- Job: hold air at the bottom of an ocean float, so that it rides higher at the surface. The air comes from inside the float and goes back before each dive.
- Datum: underside of the base's flange, on the float's axis, measured downward.
- It seals on a round neck, 112 mm across, from 0 to 16 mm.
- An oil bladder hangs inside it. When full this is 99 mm across, starts at 17 mm and ends in a half-ball at 130.5 mm.
- Air to hold round the full oil bladder: at least 400 ml.
- The cover outside is 144 mm in bore, with its floor at 218 mm. Filler is poured later to suit the bladder.
- At 1,000 m it lies empty and folded against the oil bladder, with 10.1 MPa on both.
- Sea water at 5 to 30 °C; one filling a day for years.
- 24 a year.

The bladder folds flat and fills again every day, so it needs a rubber that stretches, resists tearing and has no seam to peel. Natural rubber does this, and it meets only air and sea water. It is pressed and cured in a two-part mould, which stays cheap because the shape is a plain round sock.

The bore is 112 mm, equal to the neck, so the rubber slides on unstretched and a band clamp can seal it. The straight part is 109 mm long and ends in a half-ball, which leaves no corner where a fold would always return. Inside volume is 1,442 ml. Taking off 148 for the neck and 747 for the full oil bladder leaves about 545 ml, less a little for clamps, so 400 ml fits without stretching.

The wall is 1.5 mm throughout. Outside it measures 115 mm across and 166.5 mm long, well inside the cover.

The model, in CadQuery:

```python
"""Air bladder. Z points up and z = 0 is its mouth, which sits 1 mm below the underside of the base's flange."""

import cadquery as cq

AIR_NECK = 112
BLADDER_T = 1.5
AIR_BLADDER_L = 109


def sock(bore, length, grown=0):
    """The room inside a round-ended rubber sock that hangs from z = 0, or with grown = wall its outside."""
    r = bore / 2 + grown
    return (
        cq.Workplane("XZ")
        .lineTo(r, 0)
        .lineTo(r, -length)
        .tangentArcPoint((0, -length - r), relative=False)
        .close()
        .revolve(360, (0, 0, 0), (0, 1, 0))
    )


def make_sock(bore, wall, length):
    return sock(bore, length, wall).cut(sock(bore, length))


AIR_SOCK = (AIR_NECK, BLADDER_T, AIR_BLADDER_L)


def make_air_bladder():
    return make_sock(*AIR_SOCK)


result = make_air_bladder()
```
